- Fixed foot of a small two-axis camera mount; it ties the pan servo to a robot car's deck. 3,000 a year.
- Datum: middle of the servo's case, x along the case.
- The case, 23.2 x 12.2 mm, hangs through the base. Its flat lead, 1.2 mm thick, leaves one end and must pass down with it.
- Two M2 standoffs, 3.4 mm across, stand on top at x = ±14.1 and carry the servo's ears. Their screws come from below, with 3.5 mm heads.
- The deck's M3 spacers are at x = ±24.25 on some cars, and at x = ±14, y = ±8.5 on others.
- A 2.2 mm camera cable is held at the rear edge by a 1.8 x 0.8 mm tie, at x = 4.
- Knock: 10 N, 68 mm above the top face, from any side.
- Deck room 70 x 35 mm. Dry classrooms.

Everything here is a hole pattern in one plane, so I laser it from 3 mm acrylic. The outline is 60 x 25 mm, which leaves 4.1 mm outside the end spacer holes.

The window is 24.5 x 12.8 mm. Its length is the case plus 1.3 mm, so that the lead can go through beside it. That brings the window's end to x = 12.25, and a standoff's edge is at 12.4: the seat is whole, but only just. I drill those two holes at 2.1 mm, so no laser heat spoils the narrow strip.

All six spacer holes are 3.3 mm. The tie's hole is 2.3 mm, 3.4 mm in from the rear edge.

A lengthwise knock gives 10 x 68 / 48.5 = 14 N at each end spacer. Over 10.15 mm that is 142 N mm on a section 16.3 mm wide, about 6 MPa, and about 7 MPa at the window's end. Knocked crosswise on only two spacers, the plate is worse off, and that needs a test.

CAD program (CadQuery, mm):

```python
"""Base."""

import cadquery as cq

SHEET = 3
CUT_PLAY = 0.3              # of a tab, hub, barrel or screw in what is cut for it
INSIDE_R = 0.4
M2_CUT = 2 + CUT_PLAY
M3_CUT = 3 + CUT_PLAY
M2_DRILLED = 2.1
SERVO_L = 23.2
EAR_PITCH = 28.2
CORE_D = 1.2                # one core of the flat lead
BASE = (60, 25)
PLATE_R = 2
WINDOW = (SERVO_L + CUT_PLAY, 12.8)     # takes the SG90 case
LEAD_WAY = CORE_D + 0.1     # the base's window is so much longer than the case, to pass its lead
MOUNT_END_PITCH = 48.5      # holes for the host's M3 screws
MOUNT_GRID = (28, 17)
SIDE_L = 35
TIE_INSET = (SIDE_L - EAR_PITCH) / 2        # from the rear edge to the middle of the tie's hole
BASE_TIE_X = 4              # behind the servo

window = (
    cq.Workplane("XY")
    .box(SERVO_L + LEAD_WAY, WINDOW[1], SHEET, centered=(True, True, False))
    .edges("|Z").fillet(INSIDE_R)
)

base = (
    cq.Workplane("XY")
    .box(*BASE, SHEET, centered=(True, True, False))
    .edges("|Z").fillet(PLATE_R)
    .cut(window)
    .faces(">Z").workplane(origin=(0, 0, SHEET))
    .pushPoints([(BASE_TIE_X, BASE[1] / 2 - TIE_INSET)]).hole(M2_CUT)
    .rarray(MOUNT_END_PITCH, 1, 2, 1).hole(M3_CUT)
    .rarray(*MOUNT_GRID, 2, 2).hole(M3_CUT)
    .rarray(EAR_PITCH, 1, 2, 1).hole(M2_DRILLED)        # drilled, which leaves a whole, cool seat for standoff and screw head beside the window
)

result = base
```
